A gas spring that balances a tapping head pushes against an aluminium block through this part. The block's side face is the datum. It has an M8 thread right through its 12 mm cheek, square to the face. The thread's axis is 7 mm from the block's front edge, which is rounded 2 mm, and the spring presses away from that edge. The spring's end eye is 10 mm thick with an 8.1 mm bore, and its middle must lie 11 mm out from the face, in line with the eye at the spring's other end. The eye turns a little as the head rises and falls, and it must come off for service with the block in place. The spring presses with up to 850 N, square to the part's axis. There are two springs on each machine, which makes 600 parts a year, used indoors among oil and chips.

An 850 N side load 11 mm out gives 9.4 N m at the block. A bare threaded pin would take that in its thread root, so a collar must sit on the face. Turning from 13 mm hexagon bar gives the collar and the spanner flats in one.

The hexagon is 5.8 mm high. The 8 mm journal beyond it is 10.4 mm long, so the eye has 0.4 mm of play and its middle lies 5.8 + 5.2 = 11 mm out. An M5 thread in the end takes a screw and washer that keep the eye on, and lets it off without moving the stud.

At the journal's root, beside the M5 hole, the load is 850 x 5.2 = 4.4 N m on about 46 mm3, or 96 MPa. C45 carries that easily.

The M8 end is 11 mm long, within the 12 mm cheek. A 2 mm relief, 6.2 mm across, lets the hexagon seat flat. This neck is the weakest section: in a loose stud it would take the whole 9.4 N m on 23.4 mm3, or 400 MPa, and normalised C45 yields at about 340. So the stud must be tightened, to 10 N m. That presses the hexagon on the face with 10 / (0.2 x 0.008) = 6250 N, and a 13 mm ring round the 8 mm hole (82 mm2, 185 mm3) stays shut from 9400 x 82 / 185 = 4200 N. The neck then bears 207 MPa of pull, about 280 MPa with the twist of tightening. Toward the block's front edge the hexagon overhangs the flat by up to 2.5 mm, but the spring presses it down on the other side, where the face is whole. The stud is blackened.

The part in CadQuery (millimetres):

```python
"""Spring stud."""

import math
import cadquery as cq

PITCH = 0.8  # M5, ISO 261, coarse
POINT_ANGLE = 140  # of the drills

GAP, CHEEK_T = 60, 12
FORK_W = GAP + 2 * CHEEK_T
SPRING_BAR_L = 94
SPRING_EYE_T = 10
STUD_FLATS = 13
STUD_THREAD_L = 11
STUD_RELIEF = (6.2, 2)

STUD_HEX_H = (SPRING_BAR_L - FORK_W) / 2 + 0.8
STUD_TOP = STUD_HEX_H + SPRING_EYE_T + 0.4

# tapped hole in the top
TAP_D, TAP_DEPTH = 5, 9
TAP_CORE = 4.2
TAP_DRILLED = TAP_DEPTH + 3 * PITCH
TAP_POINT = TAP_CORE / 2 / math.tan(math.radians(POINT_ANGLE / 2))

stud = (
    cq.Workplane("XY", origin=(0, 0, -STUD_THREAD_L))
    .circle(8 / 2)
    .extrude(STUD_THREAD_L - STUD_RELIEF[1])
    .faces("<Z")
    .edges()
    .chamfer(0.8)
    .faces(">Z")
    .workplane()
    .circle(STUD_RELIEF[0] / 2)
    .extrude(STUD_RELIEF[1])
    .faces(">Z")
    .workplane()
    .polygon(6, STUD_FLATS / math.cos(math.radians(30)))
    .extrude(STUD_HEX_H)
    .faces(">Z")
    .workplane()
    .circle(8 / 2)
    .extrude(STUD_TOP - STUD_HEX_H)
)

tapped_hole = (
    cq.Workplane("XZ", origin=(0, 0, STUD_TOP))
    .polyline([
        (0, 0),
        (TAP_D / 2, 0),
        (TAP_D / 2, -TAP_DEPTH),
        (TAP_CORE / 2, -TAP_DEPTH),
        (TAP_CORE / 2, -TAP_DRILLED),
        (0, -TAP_DRILLED - TAP_POINT),
    ])
    .close()
    .revolve(360, (0, 0), (0, 1))
)

result = stud.cut(tapped_hole)
```
